A drone's 7 kg battery stands in an open bay slung between two rails. This part is the bay's end wall, and hangs the floor from a rail.

Datum: the rail's inner face, at its mid-height and the bay's middle.
- The rail is 50 mm high. It has M4 threads 12 mm above and below mid-height, in the bay's middle and 38 mm forward. Further aft the rail is filled.
- The floor's top lies 172.5 mm down. It is a channel, 103 mm between its front and rear walls, with 1.5 mm inside bends.
- The walls, and a separate strip above the low front one, have openings for M3 studs, 90 and 156 mm down and 9.5 mm from the rail's face. Nuts go on outside.
- The battery measures 90 x 210 mm; the rails' faces are 240 mm apart. Nothing may snag it.
- At full thrust with an empty tank each wall carries 170 N.
- Both rails need one; 1,200 a year. Washed daily.

The 170 N hangs in the bay's middle, 19 mm aft of the four screws' centre, so the two middle screws carry about 75 N each and the forward two less. That is little for an M4, so lightness decides. A 1.5 mm sheet of 5052, laser-cut and bent to a channel, is stiff enough through its two 15.5 mm lips.

The channel is 103 mm wide and fits between the floor's walls, lip against wall. It leaves 100 mm between the lips for the 90 mm battery. It is 192 mm high, and its lower end stops 1.5 mm above the floor, clear of the floor's bends.

Each lip has two 3 mm holes for studs pressed in flush from the bay's side. Their threads point outward, so no stud can snag the battery. Common M3 studs ask for 5.6 mm from the hole's centre to a free edge. A 14 mm lip would leave only 4.5 mm and bulge as they go in, so the lips are 15.5 mm high, which leaves 6 mm.

At one rail that lip would run into a nut of the flow meter, which is pressed into the floor's rear wall 144 mm down and begins 14.85 mm from the rail's face. A notch in the lips, 10 mm wide and 2 mm deep, clears it by 1.35 mm. Both lips have it, cut with the outline.

Turned round for the other rail, a wall would have its forward holes aft. It therefore has three columns of 4.5 mm holes instead of two, six in all, and one part fits both rails. Rows of slots, up to 38 x 27 mm, take out weight and let water drain.

The part in OpenSCAD (millimetres):

```openscad
// Tray side. Its y points up, and its z from the rail's face into the bay.
// Its origin lies on that face in the bay's middle, 75 mm below the rail's
// mid-height. With three columns of screw holes it fits either rail.

$fn = 96;
eps = 0.01;

SIDES = [-1, 1];  // left, right
CLEAR_4 = 4.5;  // clearance hole, ISO 273
RAIL_W = 30;
RAIL_Y = 135;
RAIL_Z = 420;
RAIL_IN = RAIL_Y - RAIL_W / 2;
TRAY_X = 106;
TRAY_L = 106;
TRAY_T = 1.5;
TRAY_R = 1.5;
TRAY_Z = 246;
TRAY_TOP = 441;
TRAY_LIP = 15.5;  // leaves 6 mm from the studs' centres to the free edge
TRAY_SIDE_L = TRAY_L - 2 * TRAY_T;
TRAY_SIDE_Z = TRAY_Z + TRAY_T + TRAY_R;
TRAY_SCREWS = [for (x = [68, TRAY_X], z = [408, 432]) [x, z]];
FLOOR_SCREW_Y = 110.5;
FLOOR_SCREW_Z = [264, 330];
METER_Z = 276;
LIP_NOTCH = [10, 2];  // width and depth; it clears the flow meter's nut in the floor's rear wall

TRAY_MID = (TRAY_TOP + TRAY_SIDE_Z) / 2;

// A rectangle standing on y = 0, with its two lower corners rounded.
module trough(width, height, radius) {
    hull() {
        for (s = SIDES)
            translate([s * (width / 2 - radius), radius])
                circle(radius);
        translate([-width / 2, radius])
            square([width, height - radius]);
    }
}

// A bent channel along y, open toward +z.
module channel(width, height, length) {
    rotate([90, 0, 0])
        linear_extrude(length, center = true)
            difference() {
                trough(width, height, TRAY_R + TRAY_T);
                translate([0, TRAY_T])
                    trough(width - 2 * TRAY_T, height - TRAY_T + eps, TRAY_R);
            }
}

// A slot along y, by its overall length and width.
module slot(length, width) {
    hull()
        for (s = SIDES)
            translate([0, s * (length - width) / 2])
                circle(d = width);
}

module floor_openings() {
    for (x = [12, 26], s = SIDES)
        translate([s * x, RAIL_Z - TRAY_MID])
            slot(26, 6);
    for (x = [-27, 0, 27])
        translate([x, 372 - TRAY_MID])
            slot(30, 11);
    for (x = [-22, 22], y = [-24, 24])
        translate([x, 303 - TRAY_MID + y])
            slot(38, 27);
    for (s = SIDES, p = TRAY_SCREWS)
        translate([s * (p[0] - TRAY_X), p[1] - TRAY_MID])
            circle(d = CLEAR_4);
}

difference() {
    channel(TRAY_SIDE_L, TRAY_LIP, TRAY_TOP - TRAY_SIDE_Z);

    translate([0, 0, -eps])
        linear_extrude(TRAY_T + 2 * eps)
            floor_openings();

    for (z = FLOOR_SCREW_Z)
        translate([0, z - TRAY_MID, RAIL_IN - FLOOR_SCREW_Y])
            rotate([0, 90, 0])
                cylinder(d = 3, h = TRAY_SIDE_L + 2 * eps, center = true);

    translate([0, METER_Z - TRAY_MID, TRAY_LIP])
        cube([TRAY_L, LIP_NOTCH[0], 2 * LIP_NOTCH[1]], center = true);
}
```
